A miniature servo needs a marking that carries the brand and type and stays on outdoors, in damp air from -10 to 50 °C. It goes on the flat broad side of the nylon middle case section, 20 mm long and 8.1 mm high between two case seams that must stay free for opening; that side slides into a frame with only 0.2 mm of room. Yearly need: 300,000.

With 0.2 mm between case and frame, the marking has to be a film. I take self-adhesive PET 0.1 mm thick, which uses half of that gap and doesn't swell in damp air as paper does.

It is 7.4 mm high on a face of 8.1, which leaves 0.35 mm to each seam if it sits dead centre. Placed by hand in a nest it can be off by 0.2 mm, and the cut can add 0.05 mm at each edge, so 0.1 mm stays free at worst. A label 7.9 mm high would leave only 0.1 mm to each seam; it could lap over one by 0.15 mm and would have to be cut to open the case. At 14.2 mm long it leaves nearly 3 mm free at each end, so placing it needs no precision lengthways. The corners have a 0.3 mm radius, because sharp ones lift first when the servo is pushed into its frame. The outline is cut from the roll with a flexible rotary die, which holds the height to ±0.1 mm and can cut such small corners; over 300,000 labels a year its price hardly counts. A steel-rule die is cheaper, but it holds only about ±0.25 mm, and its rule can't be bent to a 0.3 mm radius.

CAD program (CadQuery, mm):

```python
"""Label."""

import cadquery as cq

LABEL_L, LABEL_H, LABEL_T, LABEL_R = 14.2, 7.4, 0.1, 0.3  # the height leaves 0.35 to each seam

result = (
    cq.Workplane("XY")
    .rect(LABEL_L, LABEL_H)
    .extrude(LABEL_T)
    .edges("|Z")
    .fillet(LABEL_R)
)
```
